In a pocket corkscrew, a knife and a worm pivot between two cheeks 2.06 mm apart. One part must hold both tools in place. Coordinates in mm from the lever pivot, nose toward +X, spine toward +Y.

- Fixed pins, 3 mm: (-55, 13) and (-18, 11.3). A 3 mm lever pin crosses at (0, 0) and must not be touched.
- Knife pivot (-96.5, 3.5): tang flats 2.8 mm from it, corners 3.6. Folded, the blade points 20° above +X, its tip at (-57, 18). It must stop after 170°, when a shoulder on it, 2.8 mm from the pivot, meets this part.
- Worm pivot (-27, 2.7): square root, flats 2.5 mm from it, corners 3.1. Folded, it points to 187.5°; its 5 mm wide shank must stop after 130°.
- Hold each folded tool with at least 100 N mm.
- Stay within the cheeks: spine arc through (6.2, 5.3), (-49, 20), (-100.6, 6.6); lower edge through (-80, 4.5), (-57, 9.4), (-32, 6.5).
- 1,000 uses, damp; 200,000 a year.

Two tools need a push at opposite ends of the same narrow space, so one 2 mm blank carries two leaves. The long one runs under the knife's tang to the tail; the short one runs toward the nose, over the worm's root.

Both are drawn free, reaching 0.8 mm into the knife's flat and 0.55 mm into the worm's, so that they press at rest. Their seats lean 1.8 and 2 degrees, to lie flat once the leaves are bent. I estimate 135 and 155 N mm of hold, still to be tested.

The material is 420 stainless, blanked soft, then drilled and reamed to 3.03 mm for a close fit on the pins, and hardened to 50 HRC. With both tools on their corners I estimate 1,260 MPa against a yield of about 1,400, so the first pieces must be checked for set. The slot behind the worm's leaf starts 2.4 mm wide at a full round end and widens toward the worm. The nose hole is 3.4 mm and clears the lever pin. A straight edge beside the worm's pivot stops its shank, and the end of the long leaf stops the knife's shoulder.

The model, in FreeCAD:

```python
"""Back spring."""

import FreeCAD as App
import Part
from FreeCAD import Vector
from math import cos, radians, sin, tan

WORM_SHUT = 187.5
WORM_FULL = 130
KNIFE_SHUT = 20
PLATE_T = 1.5
TOOL_T = 2
SPINE = [(6.2, 5.3), (-49, 20), (-100.6, 6.6)]
TAIL = (-103, 1.2)
BELLY = [(-96.6, -2.2), (-80, 4.5), (-69, 7.9), (-57, 9.4), (-44, 8.3), (-32, 6.5)]
LOBE = (-32, -1.1)
LOBE_R = 3.5
NOSE = [(0, -5.6), (4.2, -3.6), (5.9, 0.8)]
WORM_AT = (-27, 2.7)
KNIFE_AT = (-96.5, 3.5)
SPRING_PINS = [(-55, 13), (-18, 11.3)]
SHANK_W, SHANK_L = 5, 13  # the worm's shank: its width, and its length from the pivot
ROOT_FLAT = SHANK_W / 2
TANG = 2.8
SHOULDER = 2.8
KICK = [(8, -0.5), (6.5, -TANG)]
KNIFE_PRELOAD, WORM_PRELOAD, SLOT, TIP_PLAY = 0.8, 0.55, 1.2 * TOOL_T, 0.15
KNIFE_LEAN, WORM_LEAN = 1.8, 2  # degrees: the seats lean so that they lie flat on the tangs once the leaves are bent
PAD = (5.5, -3)  # the worm's seat runs on over its folded shank, which stops there with the point clear of the handle
SPRING_BELLY = [(-96.8, -1.6), (-80, 4.7), *BELLY[2:]]  # flush once the knife's leaf is bent
KNIFE_ARM = [(-82, 7.3), (-73, 10.7), (-64, 13.4)]
KNIFE_BAY = [(-54.5, 17), (-54.5, 22)]
WORM_ARM = [(-29, 7), (-38, 9.6), (-44, 11), (-49, 12.5)]
SLOT_TOP, PAD_T, SPRING_R = 11.8, 1.5, 0.4
HANDLE_RIVET = (3, 2.2, 4, 1.1, 0.7, 0.3)
REAMED = 0.03
PIN_HOLE = HANDLE_RIVET[0] + REAMED
NOSE_HOLE = 3.4  # the spring stands clear of the lever rivet


def turned(at, angle, *points):
    """The points, turned about the origin and moved to at."""
    c, s = cos(radians(angle)), sin(radians(angle))
    return [(at[0] + x * c - y * s, at[1] + x * s + y * c) for x, y in points]


def arc(start, middle, end):
    return Part.Arc(Vector(*start), Vector(*middle), Vector(*end)).toShape()


def spline(points):
    curve = Part.BSplineCurve()
    curve.interpolate([Vector(*p) for p in points])
    return curve.toShape()


def lines(*points):
    return Part.makePolygon([Vector(*p) for p in points]).Edges


def plate(edges):
    """The area within the edges, TOOL_T thick."""
    return Part.Face(Part.Wire(edges)).extrude(Vector(0, 0, TOOL_T))


def rounded(body, radius, *points):
    """The body with the upright edges nearest to the points filleted."""
    upright = [e for e in body.Edges if abs(e.tangentAt(e.FirstParameter).z) > 0.999]
    edges = []
    for x, y in points:
        point = Vector(x, y, TOOL_T / 2)
        edges.append(min(upright, key=lambda e: e.CenterOfMass.distanceToPoint(point)))
    return body.makeFillet(radius, edges)


def handle_outline(belly, root_r):
    outline = plate([
        arc(*SPINE),
        arc(SPINE[2], TAIL, belly[0]),
        spline(belly),
        *lines(belly[-1], LOBE, NOSE[0]),
        arc(*NOSE),
        *lines(NOSE[2], SPINE[0]),
    ])
    outline = rounded(outline, LOBE_R, LOBE)
    outline = rounded(outline, root_r, belly[-1])
    return rounded(outline, PLATE_T / 2, SPINE[0])


def spring_blank():
    """A bar along the spine with two tapered leaves: one under the knife's tang, one over the worm's root."""
    tip = TIP_PLAY - SHOULDER
    seat = [(x, KNIFE_PRELOAD - TANG - x * tan(radians(KNIFE_LEAN))) for x in (tip, KICK[-1][0] + 1)]
    knife_seat = turned(KNIFE_AT, KNIFE_SHUT, (tip, -8), *seat)
    pad = [(x, WORM_PRELOAD - ROOT_FLAT) for x in PAD]
    worm_pad = turned(WORM_AT, WORM_SHUT - WORM_LEAN, *pad, (PAD[1], -ROOT_FLAT - PAD_T))
    worm_stop = turned(WORM_AT, WORM_SHUT + WORM_FULL, (6, ROOT_FLAT), (SHANK_L, ROOT_FLAT))
    slot_end = (worm_stop[0][0], SLOT_TOP)

    knife_room = plate([
        *lines(KNIFE_ARM[-1], *KNIFE_BAY, (-110, 22), (-110, -8), *knife_seat),
        spline([knife_seat[-1], *KNIFE_ARM]),
    ])

    arm = spline(WORM_ARM)
    end, along = arm.valueAt(arm.LastParameter), arm.tangentAt(arm.LastParameter)
    across = Vector(along.y, -along.x, 0)
    slot_side = end + across * SLOT
    worm_room = plate([
        arm,
        arc(end, end + (along + across) * (SLOT / 2), slot_side),
        *lines(slot_side, slot_end, *worm_stop, (-45, -8), (-45, 3), *worm_pad, WORM_ARM[0]),
    ])

    blank = handle_outline(SPRING_BELLY, TOOL_T).cut(knife_room).cut(worm_room)
    blank = rounded(blank, TOOL_T, KNIFE_BAY[0], slot_end)
    return rounded(blank, SPRING_R, KNIFE_BAY[1], knife_seat[1], *worm_pad)


spring = spring_blank().cut(Part.makeCylinder(NOSE_HOLE / 2, TOOL_T))
for x, y in SPRING_PINS:
    spring = spring.cut(Part.makeCylinder(PIN_HOLE / 2, TOOL_T, Vector(x, y, 0)))

result = spring.translated(Vector(0, 0, -TOOL_T / 2))
Part.show(result)
```
